- Carries and drives one wheel of a tug.
- Datum: the wheel's seating face, z 0, inward positive.
- Wheel: 50 mm centring recess, 2 mm deep; six M6 screws and two 4 mm dowels on a 36 mm circle.
- Seal: for a 35 mm shaft, z 17 to 24.
- Bearings 6205, 25 mm bore: z 29 to 44 and z 73 to 88.
- Gear between them: 25 mm bore, z 46.5 to 70.5, with an 8 × 7 × 22 mm round-ended key. Loose spacers fill the gaps.
- A bearing nut M25 × 1.5, 7 mm wide, clamps the row from the inner end and is secured with thread locker. The case leaves room to z 97.
- Loads: 640 N radially at the wheel's centre, which lies 28 mm outside the outer bearing's centre; 60 N m peak torque.
- Sealed for life, 480 a year.

Everything slides on from the inner end against one shoulder, so the shaft steps up only once on the way to its flange: 25 mm for bearings and gear, 35 mm from z 29 for shoulder and seal, then the flange. It is turned from 42CrMo4, 96 mm long.

Bending at the outer bearing is 640 N × 28 mm / 1,534 mm³ = 12 MPa. Peak torque gives about 22 MPa of shear at the keyseat. The key is worked harder: 60 N m / 12.5 mm = 4,800 N on 42 mm² of its flank in the gear, or 114 MPa, which steel on steel bears.

The flange is 49.97 mm across to centre the wheel, and 16 mm thick, so that the M6 holes stay blind and cannot leak past the seal. Only the seal's track is hardened and ground. The bearing seats are turned to 25.01 mm for a light press fit. A relief groove ends the nut's thread.

CAD program (CadQuery, mm):

```python
"""Wheel shaft. Here z runs outward, and the wheel's seating face is at 197: the brief's z is 197 less this one."""

from math import cos, radians, sin, tan
import cadquery as cq


def ring(d, count, start=0):
    angles = [radians(start + 360 * k / count) for k in range(count)]
    return [(d / 2 * cos(a), d / 2 * sin(a)) for a in angles]


PITCH = {2: 0.4, 3: 0.5, 4: 0.7, 5: 0.8, 6: 1, 8: 1.25, 10: 1.5, 12: 1.75, 16: 2}
WHEEL_SCREWS, WHEEL_DOWELS = ring(36, 6, 40), ring(36, 2, 10)
INNER_SEAT = 109
OUTER_SEAT = 168
BEARING_6205 = (25, 52, 15)
SEAL = (35, 47, 7)
SHAFT_END, FLANGE_BACK, FLANGE_FACE, FLANGE_D = 101, 181, 197, 50
GEAR_W = 16
GEAR_HUB_L = 4
GEAR_L = GEAR_W + 2 * GEAR_HUB_L
SPACER_L = (OUTER_SEAT - INNER_SEAT - 2 * BEARING_6205[2] - GEAR_L) / 2
GEAR_AT = INNER_SEAT + BEARING_6205[2] + SPACER_L
GEAR_KEY = (8, 7, 22)
KEYSEAT_DEPTH = 4
SEAT_D = BEARING_6205[0] + 0.01
SHAFT_RELIEF = (22.8, INNER_SEAT - 1.5, INNER_SEAT + 1.5)


def cylinder(d, z0, z1):
    return cq.Workplane("XY", origin=(0, 0, z0)).circle(d / 2).extrude(z1 - z0)


def pilot_depth(d, depth):
    return depth + 2 * PITCH[d]


def blind_hole(d, depth, thread=0):
    """A drilled hole with its point, down from the origin; with thread, tapped that deep."""
    core = d - PITCH[d] if thread else d
    rows = [(0, 0), (d / 2, 0), *([(d / 2, -thread), (core / 2, -thread)] if thread else []), (core / 2, -depth), (0, -depth - core / 2 / tan(radians(59)))]
    return cq.Workplane("XZ").polyline(rows).close().revolve(360, (0, 0), (0, 1)).val()


def tapped_hole(d, depth):
    return blind_hole(d, pilot_depth(d, depth), depth)


WHEEL_THREAD, WHEEL_DOWEL_DEPTH = 10.5, 8


def make_wheel_shaft():
    journal = cylinder(SEAT_D, SHAFT_END, OUTER_SEAT).faces("<Z").edges().chamfer(1.2)
    seal_land = cylinder(SEAL[0], OUTER_SEAT, FLANGE_BACK).faces("<Z").edges().chamfer(1.5)
    flange = cylinder(FLANGE_D - 0.03, FLANGE_BACK, FLANGE_FACE).faces("<Z or >Z").edges().chamfer(0.5)

    d, z0, z1 = SHAFT_RELIEF
    relief = cq.Workplane("XY", origin=(0, 0, z0)).circle(d).circle(d / 2).extrude(z1 - z0)
    keyseat = (
        cq.Workplane("YZ", origin=(BEARING_6205[0] / 2 - KEYSEAT_DEPTH, 0, GEAR_AT + GEAR_L / 2))
        .slot2D(GEAR_KEY[2], GEAR_KEY[0], 90)
        .extrude(2 * KEYSEAT_DEPTH)
    )
    screw_hole = tapped_hole(6, WHEEL_THREAD)
    dowel_hole = blind_hole(4, WHEEL_DOWEL_DEPTH + 1)

    shaft = journal.union(seal_land).union(flange).cut(relief).cut(keyseat)
    for x, y in WHEEL_SCREWS:
        shaft = shaft.cut(cq.Workplane(obj=screw_hole).translate((x, y, FLANGE_FACE)))
    for x, y in WHEEL_DOWELS:
        shaft = shaft.cut(cq.Workplane(obj=dowel_hole).translate((x, y, FLANGE_FACE)))
    return shaft


result = make_wheel_shaft()
```
